In a clockwork toy motor, the mainspring's inner end must be tied to the winding shaft. Heights are from the floor of the spring's pocket.

- Shaft: 3 mm steel, with a rolled knurl to grip.
- Spring: strip 0.2 × 7 mm, lying from 0.2 to 7.2. Its first coil starts at a radius of 4.72 mm. Its end turns inward in a U of 1 mm radius with a 2 mm return leg.
- The hook must hold when the spring pulls and when it pushes, and be fitted at the bench before the shaft goes in.
- Pocket: 22.8 mm bore, open at the top. The coils must not climb out. A ratchet pawl sits on the shaft from 8.5 upward.
- Torque: 63 N mm in use, 180 N mm when overwound.
- 100,000 a year; greased.

The hook shapes this piece. A J-shaped slot, 0.65 mm wide, follows the U and its return leg, so the strip is held in both directions. It is open at the bottom, and the spring slides in endways on the bench.

The hub has a radius of 4.6 mm and rises by one strip thickness, 0.2 mm, round its turn. The second coil then passes over the first without a step that would kink it.

A flange 1 mm thick and 22.6 mm across closes the pocket 0.3 mm above the strip. That saves a separate lid.

The 2.96 mm hole is pressed on the shaft. At 180 N mm the grip carries 180 / 1.5 = 120 N, spread over about 8 mm of length. The slot leaves only 0.6 to 0.7 mm of wall beside the hole, so I choose acetal, which is tough and also slides on the spring. It is moulded with the hub drafted downward.

The model, in CadQuery:

```python
"""Arbor. The spring's hub; its flange shuts the pocket. The hook slides in from the open end, on the bench.
z = 0 is the hub's foot, 0.1 above the pocket's floor."""

import math
import cadquery as cq

THIN = 1.4
DRAFT = 0.6
SLOPE = math.tan(math.radians(DRAFT))
PLAY = 0.2  # running clearance of moulded pieces
LEAD = 0.3  # lead-in of holes and pegs
SHAFT_PRESS = 2.96
GATE_D, GATE_SINK = 1.8, 0.4  # the dimple that hides a running piece's gate
TRAY_Z = 29.3
FLOOR_Z = TRAY_Z + THIN
POCKET_R = 11.4
POCKET_TOP = 39.2
ARBOR_R = 4.6
STRIP_T = 0.2
TAB_L = 2
HOOK_R = 1
ARBOR_Z, SLOT_W = FLOOR_Z + 0.1, 0.65

FIRST_COIL = ARBOR_R + STRIP_T / 2 + 0.02
GATE = (-3.9, 0, POCKET_TOP - ARBOR_Z)  # dimple beside the bearing face


def claw_section(ease, z):
    """The arbor's hub at z, less ease all round: a snail that rises by one strip, and a J-shaped slot that holds the spring's hook against pull and push."""
    r, hook, nose = ARBOR_R - ease, FIRST_COIL - HOOK_R, ARBOR_R + HOOK_R - FIRST_COIL - ease
    back, land, end = nose + SLOT_W + 2 * ease, ARBOR_R - 0.25 - ease, TAB_L + PLAY + ease
    lip = [(land, -math.sqrt((r + STRIP_T) ** 2 - land ** 2)), (land, -math.sqrt(back ** 2 - (land - hook) ** 2))]
    return (
        cq.Workplane("XY", origin=(0, 0, z))
        .moveTo(r, 0)
        .threePointArc((0, r + STRIP_T / 4), (-r - STRIP_T / 2, 0))
        .threePointArc((0, -r - 0.75 * STRIP_T), lip[0])
        .lineTo(*lip[1])
        .threePointArc((hook, -back), (hook - back, 0))
        .lineTo(hook - back, end)
        .lineTo(hook - nose, end)
        .lineTo(hook - nose, 0)
        .threePointArc((hook, -nose), (r, 0))
        .close()
        .val()
    )


top = POCKET_TOP - ARBOR_Z
ease = SLOPE * (top - 1)
down = cq.Vector(0, 0, -1)

hub = cq.Solid.makeLoft([claw_section(e, z) for z, e in ((0, ease + PLAY), (LEAD, ease), (top - 1, 0))], True)
flange = cq.Solid.makeCone(POCKET_R - 0.1, POCKET_R - 0.1 - SLOPE, 1, cq.Vector(0, 0, top - 1))
bore = cq.Workplane("XY", origin=(0, 0, -1)).circle(SHAFT_PRESS / 2).extrude(top + 2)
lead_in = cq.Solid.makeCone(SHAFT_PRESS / 2 + LEAD, SHAFT_PRESS / 2 - LEAD, 2 * LEAD, cq.Vector(0, 0, top), down)
dimple = cq.Solid.makeCone(GATE_D / 2, GATE_D / 2 - GATE_SINK / 2, GATE_SINK, cq.Vector(*GATE), down)

result = cq.Workplane(obj=hub).union(cq.Workplane(obj=flange)).cut(bore).cut(cq.Workplane(obj=lead_in)).cut(cq.Workplane(obj=dimple))
```
